We need the left wall of a welding cart's cabinet, 300 a year. It keeps hands, dust and stray air out and must come off for repairs. A filter fan blows into the cabinet, so small gaps leak outward while it runs.

Measure from the wall's middle, seen from outside, x right and y up. Two 40 mm square posts stand at x = ±430, and floor and table lie at y = ±328. The neighbouring walls cover the vertical edges at x = ±450. Eight steel tabs, 24 wide and 32 high, have M4 threads at x = -393, -183, 107 and 380, y = ±307. Their faces are level with the posts'.

A recessed switch box of 2 mm DC01 is spot welded to the back of the wall, its opening 158 x 111 mm around x = 115, y = 109. An operator reaches a start button and the main switch through it. An earth strap with an M5 ring ends at x = 0 by the lower edge, 11 mm behind the posts' faces. The wall carries only itself and the switches.

A large, lightly loaded cover suits 2 mm DC01 sheet, laser cut, folded, spot welded to the switch box and then powder coated. It measures 898 x 654 mm, which leaves 1 mm to the floor and to the table.

The neighbouring walls' inner faces are 900 mm apart. A sheet of that length would have no gap at its ends, so its coating or a slightly short frame would make it jam; this one is 1 mm shorter at each end.

Flat edges of this length would gape between the screws, so the top and bottom edges are folded in by 20 mm. The lips don't stiffen the middle, which can still drum; a self-adhesive damping pad, 400 x 400 mm, goes on its back beside the switch box. The lips, and 5 mm of the face's edge, are cut away at the posts and, 30 mm wide, at each 24 mm tab, so the sheet lies flat on both. Between posts and tabs this leaves openings of up to 18 x 6 mm, too low for a finger; dust is kept out of them only while the fan runs. The vertical edges stay plain because posts back them and the next walls cover them.

Eight 5 mm holes take the M4 screws with 0.5 mm of play each way, which allows for a welded frame. The window is 152 x 105 mm, 3 mm smaller all round than the switch box, so it hides the box's edge. A 5 mm hole in the lower lip takes a pressed-in earth stud, so the strap needs no screw through the visible face.

The part in CadQuery (millimetres):

```python
"""Left panel."""

import cadquery as cq

CLEAR = {2.5: 2.9, 3: 3.4, 4: 4.5, 5: 5.5, 6: 6.6, 8: 9}
TABLE_Z = 860
PLATE = 8
SHEET = 2
FLOOR_Z = 196
POST = 40
POST_FRONT, POST_REAR = -358, 502
POST_H = TABLE_Z - PLATE - FLOOR_Z
PANEL_H, PANEL_LIP, PANEL_NOTCH = POST_H - 2, 20, 44
PANEL_Z = FLOOR_Z + POST_H / 2
TAB, TAB_HOLE, SIDE_TABS = (24, 32), 21, (465, 255, -35, -308)  # for the screws along the panels' upper and lower edges
FRONT_Y, REAR_Y = POST_FRONT - POST / 2, POST_REAR + POST / 2  # the faces that the panels lie on
SIDE_L, SIDE_Y = REAR_Y - FRONT_Y, (REAR_Y + FRONT_Y) / 2
WINDOW, WINDOW_Y, WINDOW_Z = (152, 105), -43, 633
STRAP_IN = 11
TABS = [SIDE_Y - y for y in SIDE_TABS]


def fold_block(length, width, z_top, radius):
    """Block from the lips' free edges up to z_top, rounded along its upper long edges."""
    return (
        cq.Workplane("XY", origin=(0, 0, -PANEL_LIP))
        .box(length, width, z_top + PANEL_LIP, centered=(True, True, False))
        .faces(">Z")
        .edges("|X")
        .fillet(radius)
    )


def make_left_panel():
    """It ends 1 short of the neighbouring walls, so that its coating or a short frame can't jam it."""
    length = SIDE_L - 2

    # Sheet with a lip at top and bottom; the inner radius is one thickness
    sheet = fold_block(length, PANEL_H, SHEET, 2 * SHEET).cut(
        fold_block(length, PANEL_H - 2 * SHEET, 0, SHEET)
    )

    # Lips cut back for posts and tabs
    post_notches = (
        cq.Workplane("XY")
        .rarray(SIDE_L, PANEL_H, 2, 2)
        .rect(2 * (PANEL_NOTCH + 12), 5 * SHEET)
        .extrude(1.5 * PANEL_LIP, both=True)
    )
    tab_notches = (
        cq.Workplane("XY")
        .pushPoints([(x, side * PANEL_H / 2) for x in TABS for side in (-1, 1)])
        .rect(TAB[0] + 6, 5 * SHEET)
        .extrude(1.5 * PANEL_LIP, both=True)
    )
    sheet = sheet.cut(post_notches).cut(tab_notches)

    # The lower lip takes the earth stud
    stud_hole = (
        cq.Workplane("XZ", origin=(0, -PANEL_H / 2, -STRAP_IN))
        .circle(5 / 2)
        .extrude(-SHEET)
    )
    tab_screws = (
        cq.Workplane("XY")
        .pushPoints([(x, side * (POST_H / 2 - TAB_HOLE)) for x in TABS for side in (-1, 1)])
        .circle((CLEAR[4] + 0.5) / 2)
        .extrude(SHEET)
    )
    window = (
        cq.Workplane("XY", origin=(SIDE_Y - WINDOW_Y, WINDOW_Z - PANEL_Z, 0))
        .rect(*WINDOW)
        .extrude(SHEET)
        .edges("|Z")
        .fillet(3)
    )
    return sheet.cut(stud_hole).cut(tab_screws).cut(window)


result = make_left_panel()
```
